A wafer box finds its place on a load port by settling three radial 90° grooves on three round-topped pins 12 mm across, each groove's apex 14.5 mm above the plane of the pin feet. The pins rub these grooves at every landing, so each gets a renewable liner, 90,000 a year in all, which also passes charge from the box to the pin. The base plate round it is dissipative polycarbonate with its underside 1 mm above the pin feet; it can be shaped to suit the liner up to 26 mm, and when the door is pushed home the rear liner carries about 200 N x 152 mm / 120 mm = 250 N.

Sliding pins would wear a polycarbonate groove, so the liner is dissipative PEEK, which resists wear and drains charge. Injection moulding suits 90,000 a year, and the open V leaves the mould without slides.

- **Groove:** 52 mm long and 27 mm wide at its mouth. A 12 mm pin can land 7.5 mm off to either side and still slide in.
- **Wall:** 2 mm. At 250 N each flank takes 250 / (2 x cos 45°) = 177 N, but the base plate's matching V lies right behind it, so the wall is squeezed and hardly bent. That keeps the costly PEEK thin.
- **Pegs:** two 3 mm pegs, 34 mm apart, stand on the ridge and press into the base plate. Four small ribs on each crush as they enter, so the hole isn't split. They only keep the liner from dropping out; the box's weight seats the flanks.

The model, in CadQuery:

```python
"""Groove liner."""

from math import radians, tan
import cadquery as cq

DRAFT = 0.6
SLOPE = tan(radians(DRAFT))
PEG_D, PRESS = 3, 0.1  # moulded pegs, and how far their ribs are crushed
BASE_Z = 1
GROOVE_APEX = 14.5
GROOVE_L = 52
LINER_T = 2
LINER_PEG_X = 17
LINER_PEG_Z = (15.3, 22.5)


def peg(d, z0, z1):
    """A drafted peg with its root at z0. Four sharp ribs crush in a hole of the same d and draft, and so don't split it."""
    r, neck = (d + PRESS) / 2, z1 - 0.8
    root = cq.Workplane("XY", origin=(0, 0, z0))
    ribs = root.polygon(4, 2 * (r + 0.06)).extrude(z1 - z0, taper=DRAFT)
    core = root.circle(r - 0.25).extrude(z1 - z0, taper=DRAFT)
    envelope = (
        cq.Workplane("XZ")
        .polyline([(0, z0), (r, z0), (r - (neck - z0) * SLOPE, neck), (r - 0.5, z1), (0, z1)])
        .close()
        .revolve(360, (0, 0), (0, 1))
    )
    return ribs.union(core).intersect(envelope)


def tent(grow):
    """A 90 degree V groove along X, grown by a wall."""
    high, long = GROOVE_APEX + grow * 2 ** 0.5 - BASE_Z, GROOVE_L / 2 + grow
    block = (
        cq.Workplane("XY", origin=(0, 0, BASE_Z))
        .rect(2 * long, 2 * (GROOVE_APEX - BASE_Z + grow + 0.1))
        .extrude(high + 1, taper=DRAFT)
    )
    body = (
        cq.Workplane("YZ")
        .polyline([(-high, BASE_Z), (high, BASE_Z), (0, BASE_Z + high)])
        .close()
        .extrude(long + 1, both=True)
        .intersect(block)
    )
    if grow >= LINER_T:
        body = body.edges().filter(lambda e: e.BoundingBox().zlen > high / 2).fillet(1)
    return body


def make_groove_liner():
    """Two pegs on its ridge are pressed into the base plate; the pod's weight seats its flanks there."""
    liner = tent(LINER_T).cut(tent(0))
    for x in (-LINER_PEG_X, LINER_PEG_X):
        liner = liner.union(peg(PEG_D, *LINER_PEG_Z).translate((x, 0, 0)))
    return liner


result = make_groove_liner()
```
